Joint piece for the upper end of a sloping conveyor on a sea-going craft. It ties one conveyor rail to an upright post that the rail doesn't touch.

Seen in side view, with the origin at the centre of the post's top end, x forward and z up:
- Post: 30 mm wide, vertical, running down from z = 0.
- Rail: 20 mm wide. Its end is centred at x = 12.8, z = 54.2, and it runs forward and down at 32°.
- Both have a slot for M5 nuts along the middle of the face. The post's face stands 5 mm proud of the rail's.
- A second piece on the opposite faces shares the load.
- A blow on the bow puts up to 210 N along the rail.
- Spray and sun; two a year.

The rail's slot runs in the direction of the load, so friction must hold it. Two M5 screws at 1.2 N m clamp with about 1.2 / (0.2 × 0.005) = 1,200 N each. At a friction of 0.2 that holds 480 N, against 105 N for one of the pair.

Two screws on each member also stop it from turning. The outline is a ring of 20 mm straps from screw to screw, with a small window left in the middle.

The plate is 5.4 mm thick over the post. A 5 mm pad, 16 wide, fills the step down to the rail, so neither member is pulled out of line. For two pieces I print it in PETG, outer face on the bed and pad upward, with no support. It is solid, because screws would crush a sparse filling and lose their grip.

The part in CadQuery (millimetres):

```python
"""Conveyor head port.

The origin is the rail's upper screw, on the plate's outer face: 23.0 forward of the centre of the post's top end and 47.8 above it.
x points forward, y up (the brief's z) and z inward, to the rail and the post.
"""

import math

import cadquery as cq

RAIL, POST = 20, 30
M5_HOLE = 5.5
STRAP_WIDE = 20
WINDOW_CORNER = 1.5
POST_X = 15
SLOPE, DRIVE_X, DRIVE_Z = 32, 226, 498
CONVEYOR = cq.Plane(cq.Location((DRIVE_X, 0, DRIVE_Z), (0, SLOPE, 0)))
RAIL_W = -54


def on_slope(u, w):
    """A point given along and square to the conveyor."""
    point = CONVEYOR.toWorldCoords((u, 0, w))
    return point.x, point.z


CONVEYOR_HEAD = [on_slope(-188, RAIL_W), on_slope(-150, RAIL_W)], [(POST_X, 455), (POST_X, 480)]
STEPPED_PLATE = 5.4
POST_STEP = (POST - RAIL) / 2


def strap(a, b, wide, thick):
    """A round-ended strap from point to point."""
    along = b - a
    return (
        cq.Workplane("XY")
        .pushPoints([(a + b) * 0.5])
        .slot2D(along.Length + wide, wide, math.degrees(math.atan2(along.y, along.x)))
        .extrude(thick)
    )


screws = CONVEYOR_HEAD
thick = STEPPED_PLATE
step = POST_STEP

origin = cq.Vector(*screws[0][0])
first, second = ([cq.Vector(*p) - origin for p in member] for member in screws)
corners = first + second

# the window is what the straps leave open between the screws
window = cq.Workplane("XY").polyline(corners).close().extrude(thick)
for a, b in zip(corners, corners[1:] + corners[:1]):
    window = window.cut(strap(a, b, STRAP_WIDE, thick))
window = window.edges("|Z").fillet(WINDOW_CORNER)

holes = cq.Workplane("XY").pushPoints(corners).circle(M5_HOLE / 2).extrude(thick + step)

result = (
    cq.Workplane("XY")
    .polyline(corners)
    .close()
    .offset2D(STRAP_WIDE / 2)
    .extrude(thick)
    .cut(window)
    .union(strap(*first, STRAP_WIDE - 4, thick + step))
    .cut(holes)
)
```
